The base is the backbone of a wall-mounted linear axis. It carries a guide rail and holds a bearing block at each end. X is from its motor end, Y from its centre line, Z from the wall.

- Length 1,308 mm between end blocks 100 mm wide.
- Rail: 20 mm wide, centred at Y 22, seated at Z 7.5 against a straight datum; 22 M5 screws at 60 mm from X 24.
- Each end block: M4 screws at (±45, 5) and (±45.5, 31); 3 mm dowels at (±38, 5.5).
- Wall: M5 from behind at Y ±41 and from the front at Y ±38, at about 200 mm pitch; 5 mm dowels at X 75 and 1,233, Y 41.
- M3 square nuts slide along the sides at Z 15.5.
- Moving parts: guide block to Y 43, down to Z 12.2; ball nut's flange, 48 mm across about Y -17, Z 30, with a flat below at Z 10; carriage body to Y -41, down to Z 12; its wings, at Y ±43 to ±52, from Z 38 up.
- Static load through the rail: 120 N·m roll, 110 N·m pitch or yaw.
- Dry, dusty; 500 a year; other lengths will follow.

The long constant section, the side slots and the other lengths call for an extrusion, in 6063-T6. Only the rail seat, pads, ends and holes are machined.

It is a channel with a 7.5 mm floor and 6 mm walls. The walls stop at Z 36, 2 mm below the wings. A shoulder 2 mm high sets the rail straight.

A blind M5 hole needs 9.8 mm with its drill point, more than the floor has, so a ledge 11 mm high runs along each wall. The front screws' heads sink below its top, clear of the guide block. The underside is relieved 0.5 mm over the middle, so the base bears on two outer strips.

The end screws at Z 31 lie so near the inner wall face that their holes would break through. They run in extruded ports that are open to the inside.

Behind each side slot only 1.4 mm of wall is left. The rail screws' hold in the floor under full roll must be tested.

The part in build123d (millimetres):

```python
"""Base."""

import math
from build123d import *

RAIL_Y = 22                         # as far out as the wall lets a full-size block go
PITCH = {3: 0.5, 4: 0.7, 5: 0.8, 6: 1.0}
CLEAR = {3: 3.4, 4: 4.5, 5: 5.5}
SINK = {4: 7.5, 5: 9.5}                                                 # counterbores for ISO 4762 heads
DRILL_POINT, JIG_POINT = 140, 118   # point angles of carbide and HSS drills; all holes here have the first
RUN_OUT = 2.5                       # pitches of core hole under a blind thread
PILOT_PAST = 0.6                    # pilot hole under a blind reamed hole
MOUTH = 0.3                         # chamfer at tapped and reamed holes
DOWEL_D = 3
DOWEL_L = 10
DOWEL_OUT = 2.5
DOWEL_GRIP = 0.02                   # its own hole is reamed this much under it
BASE_L, BASE_W, WALL_H, EDGE_R = 1308, 100, 36, 5
FLOOR_T, WALL_IN = 7.5, 44
LEDGE_IN, LEDGE_TOP = 35, 11        # along each wall, for the mounting holes
RELIEF_W, RELIEF_T = 30, 0.5        # underside
SHOULDER_W, SHOULDER_H = 3, 2       # datum for the rail
SLOT_Z, SLOT_OPEN, SLOT_LIP, SLOT_W, SLOT_DEEP = 15.5, 3.3, 1.6, 5.9, 4.6   # takes DIN 562 M3 square nuts
OPEN_PORT, PORT_SLIT = (45.5, WALL_H - EDGE_R), 2.6         # the upper end screws go into extruded ports that are open to the inside
PORTS = [(side * y, z) for side in (1, -1) for y, z in ((BASE_W / 2 - EDGE_R, EDGE_R), OPEN_PORT)]
PORT_THREAD = 15
BASE_DOWELS = [(side * 38, LEDGE_TOP / 2) for side in (1, -1)]              # in both ends, to guide the end blocks on
MOUNT_ROWS, MOUNT_PITCH, MOUNT_END, MOUNT_THREAD = 82, 200, 40, 7           # blind M5, for screws from behind
MOUNT_X = [*range(MOUNT_END, BASE_L - 3 * MOUNT_END, MOUNT_PITCH), BASE_L - MOUNT_END]
BOLT_ROWS, BOLT_PAST, BOLT_SINK_T = 76, 12, 5.5                             # counterbored for M5 screws from the front
BOLT_HOLES = [(x + BOLT_PAST, side * BOLT_ROWS / 2) for side in (1, -1) for x in MOUNT_X[::side]]
LOCATE_D, LOCATE_T, LOCATE_SLOT_L, LOCATE_END = 5, 7, 7, 75                 # H7 hole and slot for the machine's two dowels
LOCATE_HOLE, LOCATE_SLOT = (LOCATE_END, MOUNT_ROWS / 2), (BASE_L - LOCATE_END, MOUNT_ROWS / 2)
RAIL_W, RAIL_PITCH, RAIL_HOLES = 20, 60, 22
RAIL_X = [BASE_L / 2 + (k - (RAIL_HOLES - 1) / 2) * RAIL_PITCH for k in range(RAIL_HOLES)]
PX = (1, 0, 0)
NX = (-1, 0, 0)
PY = (0, 1, 0)
PZ = (0, 0, 1)
NZ = (0, 0, -1)


def facing(normal, *points):
    """A place at each point, its Z along the normal."""
    return [Plane(p, x_dir=PY if normal[0] else PX, z_dir=normal).location for p in points]


def across(x, points, y0=0, z0=0):
    """Points (y, z) of a cross-section, at x."""
    return [(x, y0 + y, z0 + z) for y, z in points]


def outline(points):
    """A face through corners (x, y) or (x, y, radius)."""
    with BuildSketch() as sketch:
        with BuildLine():
            Polyline(*[p[:2] for p in points], close=True)
        make_face()
        for x, y, radius in (p for p in points if len(p) > 2):
            fillet(sketch.vertices().sort_by_distance((x, y, 0))[0], radius)
    return sketch.sketch


def both_sides(half):
    """The corners of a symmetric outline from those of its right half."""
    return [*half, *[(-p[0], *p[1:]) for p in reversed(half)]]


def turned(points, axis=Axis.Z):
    """A solid of revolution through corners (radius, place along the axis)."""
    with BuildPart() as part:
        with BuildSketch(Plane.XZ if axis == Axis.Z else Plane.YX):
            add(outline(points))
        revolve(axis=axis)
    return part.part


def point_of(d, angle=DRILL_POINT):
    return d / 2 / math.tan(math.radians(angle / 2))


def core_of(m):
    return round(m - PITCH[m], 1)


def pilot_of(d):
    return round(d - 0.2, 1)


def tapped(m, depth, drilled=None):
    """A blind thread with its core hole; "drilled" would set a deeper core hole, and is not used here."""
    core, end = core_of(m) / 2, drilled or depth + RUN_OUT * PITCH[m]
    tip = end + point_of(2 * core, JIG_POINT if drilled else DRILL_POINT)
    return turned([(0, 0), (m / 2 + MOUTH, 0), (m / 2, -MOUTH), (m / 2, -depth), (core, -depth), (core, -end), (0, -tip)])


def reamed(d, depth):
    """A blind dowel hole with its pilot hole."""
    pilot, end = pilot_of(d) / 2, depth + PILOT_PAST
    return turned([(0, 0), (d / 2 + MOUTH, 0), (d / 2, -MOUTH), (d / 2, -depth), (pilot, -depth), (pilot, -end), (0, -end - point_of(2 * pilot))])


def cut(tool, normal, *points):
    with Locations(*facing(normal, *points)):
        add(tool, mode=Mode.SUBTRACT)


def plain(d, depth):
    return Solid.make_cylinder(d / 2, depth, Plane.XY.offset(-depth))


def base_section():
    side, neck, room = BASE_W / 2, BASE_W / 2 - SLOT_LIP, BASE_W / 2 - SLOT_DEEP
    with BuildSketch() as sketch:
        add(outline(both_sides([
            (RELIEF_W / 2 - RELIEF_T, RELIEF_T), (RELIEF_W / 2, 0), (side, 0, EDGE_R),
            (side, SLOT_Z - SLOT_OPEN / 2), (neck, SLOT_Z - SLOT_OPEN / 2), (neck, SLOT_Z - SLOT_W / 2), (room, SLOT_Z - SLOT_W / 2),
            (room, SLOT_Z + SLOT_W / 2), (neck, SLOT_Z + SLOT_W / 2), (neck, SLOT_Z + SLOT_OPEN / 2), (side, SLOT_Z + SLOT_OPEN / 2),
            (side, WALL_H, EDGE_R), (WALL_IN, WALL_H, 0.4), (WALL_IN, LEDGE_TOP, 0.5), (LEDGE_IN, LEDGE_TOP, 0.5), (LEDGE_IN, FLOOR_T, 0.5)])))
        with Locations(*[Location((s * OPEN_PORT[0], OPEN_PORT[1]), 90 + 90 * s) for s in (1, -1)]):
            Circle(core_of(4) / 2, mode=Mode.SUBTRACT)
            Rectangle(EDGE_R, PORT_SLIT, align=(Align.MIN, Align.CENTER), mode=Mode.SUBTRACT)
        with Locations((RAIL_Y - RAIL_W / 2, FLOOR_T)):
            Rectangle(SHOULDER_W, SHOULDER_H, align=(Align.MAX, Align.MIN))
    return sketch.sketch


def along_x(section, x0, x1, mode=Mode.ADD):
    extrude(Plane.YZ.offset(x0) * section, x1 - x0, dir=PX, mode=mode)


with BuildPart() as base:
    along_x(base_section(), 0, BASE_L)
    cut(plain(5, FLOOR_T), PZ, *[(x, RAIL_Y, FLOOR_T) for x in RAIL_X])
    cut(tapped(5, MOUNT_THREAD), NZ, *[(x, side * MOUNT_ROWS / 2, 0) for x in MOUNT_X for side in (1, -1)])
    cut(plain(CLEAR[5], LEDGE_TOP), PZ, *[(x, y, LEDGE_TOP) for x, y in BOLT_HOLES])
    cut(plain(SINK[5], BOLT_SINK_T), PZ, *[(x, y, LEDGE_TOP) for x, y in BOLT_HOLES])
    cut(reamed(LOCATE_D, LOCATE_T), NZ, (*LOCATE_HOLE, 0))
    with BuildSketch():
        with Locations(LOCATE_SLOT):
            SlotOverall(LOCATE_SLOT_L, LOCATE_D)
    extrude(amount=LOCATE_T, mode=Mode.SUBTRACT)
    chamfer(base.edges().filter_by(lambda e: math.dist(e.center(), (*LOCATE_SLOT, 0)) < LOCATE_SLOT_L and abs(e.center().Z) < 1e-4), MOUTH)
    for x, normal in ((0, NX), (BASE_L, PX)):
        cut(tapped(4, PORT_THREAD), normal, *across(x, PORTS))
        cut(reamed(DOWEL_D - DOWEL_GRIP, DOWEL_L - DOWEL_OUT), normal, *across(x, BASE_DOWELS))

result = base.part
```
